- Floor of a compressor cabinet. It lies on a steel deck and gives the cabinet's sheets something to hold to at the bottom.
- Datum: x along the machine from its middle, y backward from its centre plane, z up from the deck.
- Side sheets: inner faces at x -533.8 and 156.8. Rear sheet: inner face at y 267.3. In front, slots in the deck reach back to y -251.3 and stay open.
- Sheet screws, M5, at z 18. Rear: x -475, -188.5, 98. Left: y -233, 0, 213. Right: y -70, 233.
- M8 points into the deck (x; y): drive -285, -55; -36, 196. Oil vessel -216, -40; -212, -108. Switch box 27, 117; -190. Fan duct -380; -110, 218. Tray alone (-490, -210), (115, 225).
- Pipe sockets pass through: 29.8 diameter at (115, 0), 21.8 at (60, 0).
- Warm air, some oil mist.
- 1,500 a year.

The tray mainly locates things: every heavy unit is bolted through it into the deck, so its weight goes straight down and the floor need not span anything. Galvanised sheet of 1.52 is therefore enough, and it needs no paint inside the cabinet.

It is punched and folded, with a rim turned up on each side. The rims are 30 high, which leaves room for press-in M5 nuts at 18. The side and rear sheets can then be screwed on from outside, with nobody holding a nut behind them.

The outer faces of three rims lie exactly on the inner faces of those sheets, so the tray sets the cabinet's width and squareness. The front rim stands at y -250, 1.3 behind the deck's slots.

The fourteen bolt holes are 9 mm. Two holes of 36 leave at least 3 round the pipe sockets, which are welded to the tank and may stand slightly off. The corners are left open, as the tray is not meant to hold oil.

CAD program (CadQuery, mm):

```python
"""Base tray. x = 0 is the cabinet's left end, at x -535 from the machine's middle; y and z are the brief's."""

import cadquery as cq

CLEAR = {4: 4.5, 5: 5.5, 6: 6.6, 8: 9, 10: 11, 12: 13.5}  # ISO 273
CLINCH = {5: (6.4, 8.7, 2), 6: (8.7, 11, 4)}  # self-clinching nuts: hole, body and height
NUT_HOLE = CLINCH[5][0]
INLET_X = 115
SENSOR_X = 60
RISER_HOLE = 36
DECK_X0 = -535
CAB_W = 693
PANEL_T = 1.21
TRAY_T = 1.52
TRAY_RIM = 30
JAMB_Y = -250
REAR_Y = 268.5
SIGHT_X = -128
SIDE_SCREW_Y = 233
CUBICLE_X0 = -8
DUCT_X1 = -400
DUCT_Y0 = -140
DUCT_W = 380
WEB_X, DRIVE_Y = -320, 80
MOUNTS = [(x, y) for x in (35, 265) for y in (-116, 116)]
VESSEL_Y = -160
VESSEL_HOLES = [(x, y) for x in (-88, 88) for y in (-52, 52)]
RIM_Z = 18  # rim screws, above the tray's underside
TRAY_FIXINGS = [
    *((WEB_X + x, DRIVE_Y + y) for x, y in MOUNTS),
    *((-490, -210), (115, 225)),
    *((DUCT_X1 + 20, DUCT_Y0 + y) for y in (30, DUCT_W - 22)),
    *((CUBICLE_X0 + x, JAMB_Y + 60) for x in (35, 125)),
    *((SIGHT_X + x, VESSEL_Y + y) for x, y in VESSEL_HOLES),
]

x0, x1, y1, edge = PANEL_T, CAB_W - PANEL_T, REAR_Y - PANEL_T, 2 * TRAY_T


def channel(plane, u0, u1):
    """The section of a U from u0 to u1, bent to the inside radius TRAY_T."""
    return (
        plane.moveTo(u0, TRAY_RIM)
        .lineTo(u0, edge)
        .tangentArcPoint((edge, -edge))
        .lineTo(u1 - edge, 0)
        .tangentArcPoint((edge, edge))
        .lineTo(u1, TRAY_RIM)
        .lineTo(u1 - TRAY_T, TRAY_RIM)
        .lineTo(u1 - TRAY_T, edge)
        .tangentArcPoint((-TRAY_T, -TRAY_T))
        .lineTo(u0 + edge, TRAY_T)
        .tangentArcPoint((-TRAY_T, TRAY_T))
        .lineTo(u0 + TRAY_T, TRAY_RIM)
        .close()
    )


def pierce(plane, d, points, reach=4):
    """Cutters for holes of diameter d at these points of the plane."""
    return plane.pushPoints(points).circle(d / 2).extrude(reach, both=True)


sides = channel(cq.Workplane("XZ", origin=(0, y1 - edge, 0)), x0, x1).extrude(y1 - JAMB_Y - 2 * edge)
ends = channel(cq.Workplane("YZ", origin=(x0 + edge, 0, 0)), JAMB_Y, y1).extrude(x1 - x0 - 2 * edge)

floor = cq.Workplane("XY", origin=(-DECK_X0, 0, 0))
rear = cq.Workplane("XZ", origin=(0, y1, 0))
left = cq.Workplane("YZ", origin=(x0, 0, 0))
right = cq.Workplane("YZ", origin=(x1, 0, 0))

result = (
    sides.union(ends)
    .cut(pierce(floor, CLEAR[8], TRAY_FIXINGS))
    .cut(pierce(floor, RISER_HOLE, [(INLET_X, 0), (SENSOR_X, 0)]))
    .cut(pierce(rear, NUT_HOLE, [(x, RIM_Z) for x in (60, CAB_W / 2, CAB_W - 60)]))
    .cut(pierce(left, NUT_HOLE, [(y, RIM_Z) for y in (-SIDE_SCREW_Y, 0, SIDE_SCREW_Y - 20)]))
    .cut(pierce(right, NUT_HOLE, [(y, RIM_Z) for y in (-70, SIDE_SCREW_Y)]))
)
```
